The lid closes the gear case of a pad drive at Z 33 mm and steadies the upper ends of its shafts. Measured from the output axis, these are a 13 x 5 mm bearing at Z 33 to 38, loaded with about 50 N sideways and 22 N upward, and a 3 mm pin at (-20.2, 17.0) that ends at Z 39.5, with a gear wheel on it, 35.6 mm across, up to Z 35.5. A worm lies along Y at X -40.1, Z 33; its 7 x 3 mm bearing starts at Y 27.5, and its 24.4 mm motor runs back from Y -3 and must be held down by a 2 mm rubber cushion, 8 x 9 mm. A steel plate screwed to the motor's front, 27 mm wide, lies at Y -3 to -2 and reaches up to Z 37.9; a slot round it must keep the motor from turning. The case's round room is 46.8 mm across. Six 2.9 mm screws pass at (18.5, -22.5), (-50.5, 13), (-1, 32.5), (-19, -22.5), (-30, 39) and (-57.6, -11). Over the output axis there is room to Z 40.5, over the pin to 43, over the motor to 50. Yearly number: 120,000.

Both shafts lean on this piece, so it must stay stiff and keep its seats in line with the case. It is moulded in PA6-GF30, and one core forms the bearing seat, the pin's seat and the locating lip together.

The lip reaches 1.5 mm into the case's round room with about 0.1 mm of clearance. It spans 230° and leaves the side toward pin and worm open.

The roof is at Z 40 with 2 mm of wall. The output bearing presses into a collar, 12.97 mm in bore. The pin needs more depth, so a small boss rises to Z 41 over it.

Over the motor the lid becomes a half-round saddle, 0.2 mm clear of the can. A pocket in its crown holds the cushion and squeezes it by 0.4 mm, so the motor is held without an exact fit. Ears 2 mm thick carry the six screws.

The model, in CadQuery:

```python
"""Gear lid."""

from math import asin, atan2, cos, degrees, hypot, radians, sin, tan
import cadquery as cq

WALL, THIN, DRAFT, SLIGHT_DRAFT = 2.0, 1.6, 1.0, 0.6
PRESS = 0.03  # interference in a moulded or sintered seat
LEAD_IN = 0.4
CLEAR_D = 3.2
EAR_D = 7.6
CHASSIS_Z = 17.5
FLOOR_Z = CHASSIS_Z + WALL
SPUR_M = 0.8
PINION_TEETH = 10
GEAR_TEETH = 56
WORM_M = 0.6
WHEEL_TEETH = 57
WORM_D = 5.4
LEAD_ANGLE = degrees(asin(WORM_M / WORM_D))  # of the one-start worm, and the helix angle of its wheel; both are right-handed
AXIAL_M = WORM_M / cos(radians(LEAD_ANGLE))
WORM_WHEEL_R = AXIAL_M * WHEEL_TEETH / 2
IDLER_ANGLE = 140
SPUR_CENTRES = SPUR_M * (PINION_TEETH + GEAR_TEETH) / 2
IDLER = (SPUR_CENTRES * cos(radians(IDLER_ANGLE)), SPUR_CENTRES * sin(radians(IDLER_ANGLE)))
WORM_X, WORM_Y, WORM_Z = IDLER[0] - WORM_WHEEL_R - WORM_D / 2, 0.5, 33.0
WORM_SHOULDER = 27.0
WORM_L = 31.8
THRUST_D = 7.0
THRUST_W = 3.0
THRUST_WALL = 1.4
THRUST_Y = WORM_Y + WORM_SHOULDER
WORM_WHEEL_W = 5.0
DOWEL_D = 3.0
DOWEL_L = 20.0
DOWEL_Z = FLOOR_Z
WORM_WHEEL_Z = WORM_Z - WORM_WHEEL_W / 2
BEARING_D = 13.0
BEARING_W = 5.0
BEARING_Z = (16.5, 33.0)
CASE_R = 25.4
IDLER_CASE_R = 20.5
LID_TOP = 40.0
CASE_MOUNTS, CASE_SCREWS = [(18.5, -22.5), (-50.5, 13), (-1, 32.5)], [(-19, -22.5), (-30, 39), (-57.6, -11)]
CASE_MIDDLE = (-15, 5)
MOTOR_D = 24.4
MOTOR_Y = -3.0
PLATE_W = 27.0
PLATE_T = 1.0
SADDLE_L, SADDLE_R, MOTOR_FLOAT = 14.0, MOTOR_D / 2 + 1.9, 0.4  # the motor finds its place along the saddle from the worm's bearing
CUSHION, CUSHION_T, CUSHION_SQUEEZE = (8.0, 9.0, 1.0), 2.0, 0.4  # width, length, corner radius; it holds the motor down in the saddle
CUSHION_Y, CUSHION_Z = MOTOR_Y - SADDLE_L / 2, WORM_Z + MOTOR_D / 2 - CUSHION_SQUEEZE
ORIGIN = (0, 0)


def peg(at, d, z0, z1, draft=DRAFT):
    """A pin, d across at z0 and narrowing toward z1."""
    height = abs(z1 - z0)
    up = cq.Vector(0, 0, 1 if z1 > z0 else -1)
    return cq.Workplane(obj=cq.Solid.makeCone(d / 2, d / 2 - height * tan(radians(draft)), height, cq.Vector(*at, z0), up))


def hole(places, d, z0, z1):
    """Straight cutters for holes."""
    return cq.Workplane("XY", origin=(0, 0, z0)).pushPoints(places).circle(d / 2).extrude(z1 - z0)


def lead_in(at, d, z, inward, size=LEAD_IN):
    """The chamfer at the mouth of a bore that runs up (1) or down (-1) from z."""
    return peg(at, d + 2 * size, z, z + inward * size, 45)


def block(x0, x1, y0, y1, z0, z1, draft=DRAFT, radius=0.0):
    """A rectangle at z0, extruded to z1 and narrowing on the way."""
    plane = cq.Workplane("XY", origin=((x0 + x1) / 2, (y0 + y1) / 2, z0))
    if radius:
        outline = cq.Sketch().rect(x1 - x0, y1 - y0).vertices().fillet(radius)
        return plane.placeSketch(outline).extrude(z1 - z0, taper=draft)
    return plane.rect(x1 - x0, y1 - y0).extrude(z1 - z0, taper=draft)


def saddle(radius, front, back, z):
    """Half a cylinder about the worm's axis, from the parting toward z, with drafted ends."""
    return (
        cq.Workplane("XZ", origin=(WORM_X, front + 1, WORM_Z))
        .circle(radius)
        .extrude(front - back + 2)
        .intersect(block(WORM_X - radius - 2, WORM_X + radius + 2, back, front, WORM_Z, z))
    )


def cushion_seat(grown, z0, z1):
    wide, long, radius = CUSHION
    return block(WORM_X - wide / 2 - grown, WORM_X + wide / 2 + grown,
                 CUSHION_Y - long / 2 - grown, CUSHION_Y + long / 2 + grown, z0, z1, radius=radius)


def ear(at, toward, width=EAR_D, length=8.0):
    """A lug from a screw toward the wall that carries it."""
    dx, dy = toward[0] - at[0], toward[1] - at[1]
    share = length / hypot(dx, dy)
    return (
        cq.Workplane("XY", origin=(at[0] + share * dx / 2, at[1] + share * dy / 2, WORM_Z))
        .slot2D(length + width, width, degrees(atan2(dy, dx)))
        .extrude(WALL, taper=DRAFT)
    )


ceiling, idler_top = LID_TOP - WALL, WORM_WHEEL_Z + WORM_WHEEL_W

# The gear case's outer body, from the parting up; the lid's saddle stands higher
lid = (
    peg(ORIGIN, 2 * CASE_R, WORM_Z, LID_TOP)
    .union(peg(IDLER, 2 * IDLER_CASE_R, WORM_Z, LID_TOP))
    .union(block(WORM_X - 6.2, WORM_X + 12, 0, THRUST_Y, WORM_Z, LID_TOP, radius=1))
    .union(block(WORM_X - PLATE_W / 2 - 2.2, WORM_X + 18, MOTOR_Y - 2.4, MOTOR_Y + 8.2, WORM_Z, LID_TOP, radius=1.5))
    .union(saddle(THRUST_D / 2 + WALL, WORM_Y + WORM_L + 0.6 + WALL, THRUST_Y - 1, LID_TOP))
    .union(saddle(SADDLE_R, MOTOR_Y + MOTOR_FLOAT + WALL, MOTOR_Y - SADDLE_L, WORM_Z + SADDLE_R + 1))
)
for at in CASE_MOUNTS + CASE_SCREWS:
    lid = lid.union(ear(at, CASE_MIDDLE))
lid = lid.union(cushion_seat(0.2 + THIN, WORM_Z + MOTOR_D / 3, CUSHION_Z + CUSHION_T + THIN))

# The rooms of the gears, the worm with its bearing, the motor and its plate
lid = (
    lid.cut(peg(ORIGIN, 2 * (CASE_R - WALL), WORM_Z, ceiling))
    .cut(peg(IDLER, 2 * (IDLER_CASE_R - WALL), WORM_Z, ceiling))
    .cut(block(WORM_X - 4.2, WORM_X + 10, 0, THRUST_Y - THRUST_WALL, WORM_Z, ceiling, SLIGHT_DRAFT))
    .cut(block(WORM_X - 11.9, WORM_X + 11.9, MOTOR_Y + 0.5, MOTOR_Y + 6.2, WORM_Z, ceiling, SLIGHT_DRAFT))
    # The plate's slot only keeps the motor from turning
    .cut(block(WORM_X - PLATE_W / 2 - 0.2, WORM_X + PLATE_W / 2 + 0.2,
               MOTOR_Y - MOTOR_FLOAT, MOTOR_Y + PLATE_T + MOTOR_FLOAT, WORM_Z, ceiling, SLIGHT_DRAFT))
    .cut(saddle(MOTOR_D / 2 + 0.2, MOTOR_Y + MOTOR_FLOAT + 0.2, MOTOR_Y - SADDLE_L - 2, WORM_Z + SADDLE_R))
    .cut(cushion_seat(0.4, WORM_Z, CUSHION_Z + CUSHION_T))
    # The bearing's outer ring lies between two shoulders
    .cut(cq.Workplane("XZ", origin=(WORM_X, THRUST_Y - 0.02, WORM_Z)).circle(THRUST_D / 2).extrude(-(THRUST_W + 0.04)))
    .cut(saddle(THRUST_D / 2 - 0.6, WORM_Y + WORM_L + 0.6, THRUST_Y - THRUST_WALL - 1, ceiling))
    .cut(block(WORM_X - THRUST_D / 2 - 0.3, WORM_X + THRUST_D / 2 + 0.3,
               THRUST_Y - 0.3, THRUST_Y + THRUST_W + 0.3, WORM_Z, WORM_Z + 0.4, 45))
)

# A lip that locates the lid in the case
room = CASE_R - WALL
lip = (
    cq.Workplane("XZ")
    .polyline([(room - 1.3, WORM_Z - 1.5), (room - 0.4, WORM_Z - 1.5), (room - 0.14, WORM_Z - 1), (room - 0.12, WORM_Z),
               (CASE_R - 1, WORM_Z), (CASE_R - 1, ceiling), (room - 1.45, ceiling)])
    .close()
    .revolve(230, (0, 0, 0), (0, 1, 0))
    .rotate((0, 0, 0), (0, 0, 1), -140)
)
lid = (
    lid.union(lip)
    .union(peg(ORIGIN, BEARING_D + 2 * THIN + 0.2, ceiling, BEARING_Z[1]))
    .cut(hole([ORIGIN], BEARING_D - PRESS, BEARING_Z[1], BEARING_Z[1] + BEARING_W + 0.25))
    .cut(lead_in(ORIGIN, BEARING_D - PRESS, BEARING_Z[1], 1))
    .cut(hole([ORIGIN], BEARING_D - 2.5, ceiling, ceiling + 0.6))
    .union(peg(IDLER, 7, ceiling, idler_top + 0.15))
    .union(peg(IDLER, 6, LID_TOP, LID_TOP + 1))
    .cut(hole([IDLER], DOWEL_D - PRESS, idler_top, DOWEL_Z + DOWEL_L + 0.1))
    .cut(lead_in(IDLER, DOWEL_D - PRESS, idler_top + 0.15, 1))
    .cut(hole(CASE_MOUNTS + CASE_SCREWS, CLEAR_D, WORM_Z, WORM_Z + WALL))
)

result = lid
```
